Rejected cups fall down a PVC elbow under a machine table and need leading into a bin. The cups are 28 mm across, 16 mm high and weigh about 72 g.

The elbow's centre is 715 mm above the floor. Its outlet points down and forward, 22.5° from vertical. It has a socket 25 mm deep for 60.3 mm pipe, and the pipe's end seats 15 mm from the elbow's centre. The bin's rim is 230 mm above the floor. Leave between 20 and 50 mm over it, so that the bin slides out but cups don't miss. Cups arrive singly, in any attitude, and must not lodge. One a year.

The socket calls for 60.3 mm pipe, so standard 2 inch schedule 40 PVC fits directly and can be cemented in. It is light, quiet under falling copper and needs only a saw.

The 3.9 mm wall leaves a 52.5 mm bore. A cup's longest diagonal is √(28² + 16²) = 32 mm, so a single cup passes however it turns. At 22.5° from vertical the slope is far too steep for it to stop.

The length is 460 mm. With the 15 mm from the elbow's centre, the pipe's axis ends 475 × cos 22.5° = 439 mm lower, at 276 mm above the floor. The lower lip is at 265 mm, which leaves 35 mm over the bin's rim. Both ends are cut square.

The part in build123d (millimetres):

```python
"""Slope pipe. Its upper end, seated in the elbow, is at z = 0, and z runs down the slope."""

from build123d import *

UP = (0, 0, 1)
RIGHT = (1, 0, 0)
BACK = (0, 1, 0)
ORIGIN = (0, 0, 0)
PIPE_D = 60.3
PIPE_WALL = 3.9
SLOPE_PIPE_L = 460


def seats(points, way=UP):
    """A place at each point, with its z along way."""
    return [Location(Plane(p, x_dir=BACK if abs(way[0]) == 1 else RIGHT if way[0] == 0 else UP, z_dir=way)) for p in points]


def bosses(points, way, d, length):
    with Locations(*seats(points, way)):
        Cylinder(d / 2, length, align=(Align.CENTER, Align.CENTER, Align.MIN))


d = PIPE_D
bore = PIPE_D - 2 * PIPE_WALL
length = SLOPE_PIPE_L

with BuildPart() as part:
    bosses([ORIGIN], UP, d, length)
    Hole(bore / 2)

result = part.part
```
